This is the column of a hand-tightened hold-down clamp, 5,000 a year, and an arm slides along it and grips it by tilting when 2.5 kN pulls on the arm 89.5 mm from the column's axis. Measured from the mouth of the foot that holds it, the column enters a round socket 19.15 mm in bore and 20 mm deep, where a bolt's end may come up to 19.5 mm inside, and a 4 mm cross pin sits 14 mm inside at 45° to the plane of bending. On the other side of the mouth the arm's eye, a slot 19.3 x 7.8 mm with R1.5 corners and 21 mm long, must run freely over the first 230 mm, grip without relying on smooth friction alone, and never come off the free end, in a workshop with spatter and damp.

The moment is 2,500 × 89.5 = 224 N m. A bar of 19 x 7.5 mm fits the slot with 0.3 mm of play and has a section modulus of about 407 mm³, so it sees some 570 MPa with the direct pull. I saw it from drawn 42CrMo4 profile, ordered quenched and tempered to a yield point of at least 750 MPa, 1.3 times that stress; soft-drawn profile could bend. I harden its skin and zinc plate it, then bake it overnight at about 200 °C, starting within four hours of plating, because hydrogen from the bath can crack a hardened edge that is kept in tension.

The edges are arcs of a 19 mm circle, which lets a flat bar seat in a round socket. It enters 19 mm and clears the bolt by 0.5 mm. Flutes 0.8 mm deep remove metal near the middle, where bending stress is low.

The edge facing the load has 160 teeth at 1.5 mm pitch for the arm to bite. That edge is in tension, so the teeth are only 0.3 mm deep with R0.75 roots.

Once the arm is on, two 7 mm punches squeeze the free end's edge out by 2 mm as the stop. That end is left out of the skin hardening so that it can be pressed.

The model, in build123d:

```python
"""Rail. Two punches squeeze the edge out into the arm's end stop."""

from math import degrees, sqrt
from build123d import *

SOCKET_L = 20
PIN_D, PIN_Z, PIN_ANGLE = 4, 14, 45
RAIL_W, RAIL_T, RAIL_L = 19, 7.5, 242
TENON_L = SOCKET_L - 1
RAIL_FACE, RAIL_EDGE = 17, 6.5
FLUTE_W, FLUTE_DEPTH = 11, 0.8
TOOTH_PITCH, TOOTH_DEPTH, TEETH, FIRST_TOOTH = 1.5, 0.3, 160, -1.5
TOOTH_R = 0.75
DENT_D, BULGE_D, BULGE_T, BULGE_TEETH = 7, 8, 5.4, 5
BULGE_Y, BULGE_Z = -7.5, 4.5 - RAIL_L
PIN_PLACE = Pos(0, 0, PIN_Z) * Rot(0, 0, -PIN_ANGLE) * Rot(0, 90, 0)


def rail_section():
    flute_r = FLUTE_W**2 / (8 * FLUTE_DEPTH) + FLUTE_DEPTH / 2
    edge_y = sqrt(RAIL_W**2 - RAIL_EDGE**2) / 2
    with BuildSketch() as section:
        with BuildLine():
            face = Polyline((RAIL_EDGE / 2, edge_y), (RAIL_T / 2, RAIL_FACE / 2),
                            (RAIL_T / 2, -RAIL_FACE / 2), (RAIL_EDGE / 2, -edge_y))
            mirror(face, Plane.YZ)
            edge = ThreePointArc((RAIL_EDGE / 2, edge_y), (0, RAIL_W / 2), (-RAIL_EDGE / 2, edge_y))
            mirror(edge, Plane.XZ)
        make_face()
        with PolarLocations(RAIL_T / 2 - FLUTE_DEPTH + flute_r, 2):
            Circle(flute_r, mode=Mode.SUBTRACT)
    return section.sketch


def rail_blank():
    with BuildPart() as rail:
        with BuildSketch(Plane.XY.offset(-RAIL_L)):
            add(rail_section())
        extrude(amount=RAIL_L + TENON_L)
        with Locations([(0, TOOTH_DEPTH - TOOTH_R - RAIL_W / 2, FIRST_TOOTH - i * TOOTH_PITCH) for i in range(TEETH)]):
            Cylinder(TOOTH_R, RAIL_T, rotation=(0, 90, 0), mode=Mode.SUBTRACT)
        with Locations(PIN_PLACE):
            Hole(PIN_D / 2)
    return rail.part


spread = degrees((BULGE_TEETH - 1) * TOOTH_PITCH / (BULGE_D / 2))
with BuildPart() as rail:
    add(rail_blank())
    with Locations(Location((0, BULGE_Y, BULGE_Z), (0, 90, 0))):
        Hole(DENT_D / 2)
        Cylinder(BULGE_D / 2, BULGE_T)
        with PolarLocations(BULGE_D / 2 - TOOTH_DEPTH + TOOTH_R, BULGE_TEETH, -90 - spread / 2, spread, endpoint=True):
            Hole(TOOTH_R)

result = rail.part
```
